- Hangs the driven, steered rear wheel of a glazing robot from the fork's horizontal top plate, on one side of the wheel only.
- Datum: the floor under the wheel's middle. The axle is 150 mm up, and the underside of the top plate is 330 mm up and 160 mm long fore and aft.
- The wheel unit's mounting face stands upright, 82 mm to the side of the wheel's middle. It has six M10 threads on a 150 mm circle, two of them level with the axle.
- A round brake, 96 mm across, sticks out through the middle of that face by 64 mm.
- Load: 13.5 kN upright on the tyre, and 4.3 kN fore and aft at the floor when braking.
- Wet, dirty floors.
- 150 a year.

A single flat plate does it, because the wheel unit carries its own bearings and needs only one face. The price is bending: the tyre's load acts 94.5 mm from the plate's middle. In 25 mm S355 that gives 13,500 x 94.5 / (140 x 25² / 6) = 87 MPa at the welded top edge. Braking adds about 17 MPa in the plate's own plane.

The lower end is a 95 mm radius about the axle. It surrounds the bolt circle and stays 55 mm off the floor. From there the sides taper to 140 mm at the top, which leaves 10 mm of the top plate at each end for the weld.

A 100 mm hole lets the brake through with 2 mm all round, so it can be reached from outside. The six 11 mm holes are drilled after plasma cutting.

CAD program (CadQuery, mm):

```python
"""Fork hanger, drawn lying flat: x runs fore and aft from the axle, y up from the floor.

z = 0 is the outer face, 107 mm to the side of the wheel's middle; z = 25 meets the wheel unit.
"""

import math
import cadquery as cq


def polar(r, degrees, centre=(0, 0)):
    return (centre[0] + r * math.cos(math.radians(degrees)), centre[1] + r * math.sin(math.radians(degrees)))


def circle_of(d, count, start=0):
    return [polar(d / 2, start + 360 * k / count) for k in range(count)]


HEAVY = 25
CLEAR = {3: 3.4, 4: 4.5, 5: 5.5, 6: 6.6, 8: 9, 10: 11, 12: 13.5, 20: 21, 24: 25}  # clearance holes
DRIVE_D = 300
DRIVE_Z = DRIVE_D / 2
CROWN_Z = 330
CROWN_Y = 80
DRIVE_BOLTS, BRAKE_D = circle_of(150, 6), 96
LOBE_R = 95

# The straight sides run from the crown's corners tangent to the lobe round the axle.
corner_x, rise = CROWN_Y - 10, CROWN_Z - DRIVE_Z
tangent_angle = math.degrees(math.atan2(rise, corner_x) - math.acos(LOBE_R / math.hypot(corner_x, rise)))
tangent_x, tangent_y = polar(LOBE_R, tangent_angle, (0, DRIVE_Z))

result = (
    cq.Workplane("XY")
    .moveTo(-tangent_x, tangent_y)
    .threePointArc((0, DRIVE_Z - LOBE_R), (tangent_x, tangent_y))
    .lineTo(corner_x, CROWN_Z)
    .lineTo(-corner_x, CROWN_Z)
    .close()
    .extrude(HEAVY)
    .faces(">Z")
    .workplane(origin=(0, DRIVE_Z, 0))
    .hole(BRAKE_D + 4)
    .pushPoints(DRIVE_BOLTS)
    .hole(CLEAR[10])
)
```
